A valve's slider hangs under the sloped edges of a fixed steel rail, and this is the replaceable bearing between them, one per side. It lies in the slider's corner between a side wall and a ledge 3.6 mm wide; measure from that corner. The rail's bearing face is a 45 degree plane that meets the wall 4.3 mm up, and it touches between 1.3 and 3.9 mm from the wall. The slider's ceiling is 4 mm up.

Two 3.2 mm holes go through the 2.45 mm wall, 19.2 mm apart and 1.7 mm up. Midway between them, the ledge runs 14.7 mm to the rear and 18.1 mm to the front. A 1 mm chamfer cuts the inner corner of its rear end. Springs load each side with 90 N upwards. The slider strokes 3 mm, 210,000 times a year, dry, at 80 °C, and is pushed onto the rail from one end after service. That makes 2,000 pieces a year.

Dry running in an oven points to PTFE, in a dark carbon-filled grade that wears more slowly than the plain polymer. I mill the insert from bar in one with two pegs, so it needs no screws.

The section fills the corner: 3.6 mm wide and 3.4 mm high, with a 45 degree face on the rail's plane. The middle 21.4 mm bears at full height over a slope about 3.25 mm wide. The 90 N become 127 N square to the slope, and 127 / 70 mm² = 1.8 MPa, a modest pressure for filled PTFE.

Over the last 3 mm at each end the slope drops by 0.5 mm, to find the rail. Because both ends have this lead-in, one piece serves left and right. The pegs are 3.3 mm for 3.2 mm holes and end flush with the outside. Their grip holds a new insert until the slider is on the rail. PTFE creeps, so the grip fades in the oven, but by then the rail presses the insert into its corner and leaves the pegs no way out. With the slider off the rail a used insert may sit loose; a worn one is pushed out by its pegs.

The part in CadQuery (millimetres):

```python
"""Guide insert."""

import cadquery as cq

face_z = 1.2
housing_w = 26.5
notch_l = 10.4
pad_x = 25.1
lip_y, lip_z, channel_y = 7.2, -2.4, 10.8
lip_lead = 1  # chamfer on the lips' leading ends
peg_d, peg_pitch, peg_z = 3.2, 19.2, -0.7
body_w = 19
land_h = 0.6
insert_h, insert_lead, insert_relief = 3.4, 3, 0.5  # height, and the lead-in at each end
peg_grip, peg_edge = 0.1, 0.15  # the pegs are one with their insert, and the rail keeps them in
slope_y = body_w / 2 - (face_z - land_h)  # the guide faces lie on y = slope_y + z
insert_l, insert_w = 2 * (pad_x - notch_l - lip_lead), channel_y - lip_y
peg_l = housing_w / 2 - channel_y
peg_xs = [pad_x + side * peg_pitch / 2 for side in (-1, 1)]


def insert_section(relief=0.0):
    """(y, z) from the corner that sits in the slider; the sloped side bears on the rail."""
    toe_h, top_w = lip_y - slope_y - lip_z - relief, channel_y - slope_y - lip_z - insert_h - relief
    return [(0, 0), (0, insert_h), (-top_w, insert_h), (-insert_w, toe_h), (-insert_w, 0)]


guide = (
    cq.Workplane("YZ", origin=(-insert_l / 2, 0, 0))
    .polyline(insert_section(insert_relief)).close()
    .workplane(offset=insert_lead)
    .polyline(insert_section()).close()
    .workplane(offset=insert_l - 2 * insert_lead)
    .polyline(insert_section()).close()
    .workplane(offset=insert_lead)
    .polyline(insert_section(insert_relief)).close()
    .loft(ruled=True)
)

pegs = (
    cq.Workplane("XZ")
    .pushPoints([(x - pad_x, peg_z - lip_z) for x in peg_xs])
    .circle((peg_d + peg_grip) / 2)
    .extrude(-peg_l)
)

result = guide.union(pegs).faces(">Y").edges().chamfer(peg_edge)
```
